An inspection hatch closes the underside of a chip conveyor's head, and this seal between hatch and frame keeps chain oil in and coolant out. The hatch is 228 long and 279.4 wide, over a centred opening of 176 x 219 in a flat welded frame; steel washers 1.6 thick set the gap between them, four of 12 diameter at 48 and 210 from the hatch's tail-side edge and 128.6 to each side of its centre line, and four of 16 diameter at 13 and 215, 42.9 to each side. The hatch is fitted from below, so the washers must not drop out while it is raised; 150 seals are needed a year.

The frame is welded and won't be perfectly flat, so the seal has to be soft and fairly thick. Closed-cell neoprene foam bears both oil and coolant. It is cut from flat sheet, which costs little at 150 a year.

The sheet is 2.5 thick. The steel washers stop the hatch at 1.6, so the foam is squeezed by 0.9, or 36%, however hard the nuts are tightened.

Outside it matches the hatch, 228 x 279.4, and inside the frame's opening, 176 x 219. That leaves lands of 26 at the ends and 30 along the sides.

The washers' holes are 11.5 and 15.5, each 0.5 smaller than its washer. The foam grips them, so they stay in place while the hatch is lifted from below. The larger holes still leave 5.2 of foam on either side in the end lands.

The part in CadQuery (millimetres):

```python
"""Hatch gasket."""

import cadquery as cq

SIDES = NEAR, FAR = -1, 1
BED_W = 279.4
GASKET_SHEET = 2.5
GASKET_HOLE, GASKET_STUD_HOLE = 11.5, 15.5  # tight on the washers
BODY_W = 235
HATCH_L, HATCH_BOLT_XS = 228, (48, 210)
HATCH_OPENING = (176, 219, 6)  # length, width and corner
WALL_Y = BODY_W / 2
FLANGE_W = (BED_W - BODY_W) / 2
BOLT_Y = WALL_Y + FLANGE_W / 2
HATCH_HOLES = [(x, side * BOLT_Y) for x in HATCH_BOLT_XS for side in SIDES]
HATCH_STUDS = [(HATCH_L / 2 + way * (HATCH_L + HATCH_OPENING[0]) / 4, side * BOLT_Y / 3) for way in SIDES for side in SIDES]
length = HATCH_L
t = GASKET_SHEET
bolt_hole = GASKET_HOLE
stud_hole = GASKET_STUD_HOLE

opening_l, opening_w, corner = HATCH_OPENING
opening = (
    cq.Workplane("XY")
    .center(HATCH_L / 2, 0)
    .rect(opening_l, opening_w)
    .extrude(t)
    .edges("|Z")
    .fillet(corner)
)

sheet = (
    cq.Workplane("XY")
    .box(length, BED_W, t, centered=(False, True, False))
    .cut(opening)
    .faces(">Z")
    .workplane(origin=(0, 0, 0))
    .pushPoints(HATCH_HOLES)
    .hole(bolt_hole)
    .faces(">Z")
    .workplane(origin=(0, 0, 0))
    .pushPoints(HATCH_STUDS)
    .hole(stud_hole)
)

result = sheet
```
